- Bearing for the slapping arm of a combat robot. One sits in each end of a steel sleeve that swings with the arm.
- Datum: the sleeve's end face, on the pivot's axis.
- Sleeve: 50 mm long, bored 10 mm, with a 0.5 mm chamfer at the mouth. Its narrower end is 14 mm across.
- Pin: 8 mm, hardened, fixed.
- Fixed faces stand 2 mm from the sleeve's lower end and 2.5 mm from its upper end. The sleeve may not rub on them, whichever way up the robot lies.
- Motion: 35 degrees each way, 80 double strokes a minute.
- Load: 45 N on a fingertip, 288 mm out, tilts the sleeve with 13 N m. That is 324 N at each bush.
- Greased at assembly; indoor dust.
- Two a year.

Slow swinging under shock suits a plain bush better than small balls. Phosphor bronze runs well on a hard pin with grease. At 10 mm long, the pressure is 324/(8 × 10) = 4 MPa, which is light.

The arm also needs an end bearing, either way up. A 2 mm flange fills the gap at the lower end and leaves 0.5 mm of end play at the upper one. It is 13.5 mm across, just inside the sleeve's 14 mm end.

The outside is 0.03 mm over 10, for a press fit. Pressing closes the bore by about 0.02 mm, so it is turned 0.06 mm over 8 and keeps about 0.04 mm of play.

Seat and bore are cut in one chucking, so they are concentric. A 0.3 mm chamfer leads the bush in.

CAD program (build123d, mm):

```python
"""Pivot bush."""

from build123d import *

PIVOT_PIN = 8
PIVOT_BUSH = dict(bore=PIVOT_PIN, d=10, length=10, flange_d=13.5, flange_t=2, play=0.06)
BUSH_GRIP = 0.03  # pressing takes about 0.02 of the play; the flanges seat on chamfered mouths and keep the greased bushes captive


def spun(*profile):
    """Adds a turned profile of (radius, z) points to the part in hand."""
    return revolve(Plane.XZ * Face(Wire.make_polygon(profile)), Axis.Z)


def bush(bore, d, length, flange_d, flange_t, play):
    inner, outer, c = (bore + play) / 2, (d + BUSH_GRIP) / 2, 0.3
    with BuildPart() as part:
        spun((inner, -flange_t), (flange_d / 2, -flange_t), (flange_d / 2, 0), (outer, 0), (outer, length - c), (outer - c, length), (inner, length))
    return part.part


result = bush(**PIVOT_BUSH)
```
